Close the underside of a robot's cast foot. The foot stands flat on a floor plate, so nothing may project below it. The lid has a round recess, 264 mm in diameter and 7 mm deep from the foot's underside. In the recess floor are eight blind M4 threads on a 252 mm circle, the first 22.5° from straight ahead. Inside them a soft ring seal lies in a groove that ends at 246 mm diameter; it needs a flat face pressed onto the metal outside it. The base must survive immersion to 1 m. Fitters take the lid off to reach the first axis's motor and the cables. Yearly need: 400.

A flat disc is enough, since the recess already gives it a machined seat. It is laser cut from 5052-H32 aluminium sheet, deburred and painted, and needs no tooling.

The diameter is 263 mm, which leaves 0.5 mm all round in the recess. Eight 4.5 mm holes take M4 screws. With 3 mm of sheet and 2.2 mm button heads the stack is 5.2 mm, so the heads stay 1.8 mm above the floor.

One metre of water presses with 0.0098 MPa. On a plate supported at 123 mm radius that gives about 3 × 3.33 × 0.0098 × 123² / (8 × 3²) = 21 MPa, far below the sheet's yield. The middle bows inward by about 0.8 mm, and the pressure pushes the rim onto its seat, not off it.

The part in OpenSCAD (millimetres):

```openscad
// Bottom lid. Its outer face lies on z = 0 and z points up into the foot. Once fitted, that face is 4 above the foot's underside, from which BOTTOM_LAND is measured.

$fn = 96;

CLEARANCE = 4.5;  // M4

BOTTOM_LID_D = 263;
BOTTOM_LID_T = 3;
BOTTOM_BOLTS_PCD = 252;
BOTTOM_BOLTS_COUNT = 8;
BOTTOM_BOLTS_START = 22.5;

eps = 0.01;

module ring(pcd, count, start = 0) {
    for (k = [0 : count - 1])
        rotate([0, 0, start + 360 * k / count])
            translate([pcd / 2, 0, 0])
                children();
}

difference() {
    cylinder(d = BOTTOM_LID_D, h = BOTTOM_LID_T, $fn = 360);
    ring(BOTTOM_BOLTS_PCD, BOTTOM_BOLTS_COUNT, BOTTOM_BOLTS_START)
        translate([0, 0, -eps])
            cylinder(d = CLEARANCE, h = BOTTOM_LID_T + 2 * eps);
}
```
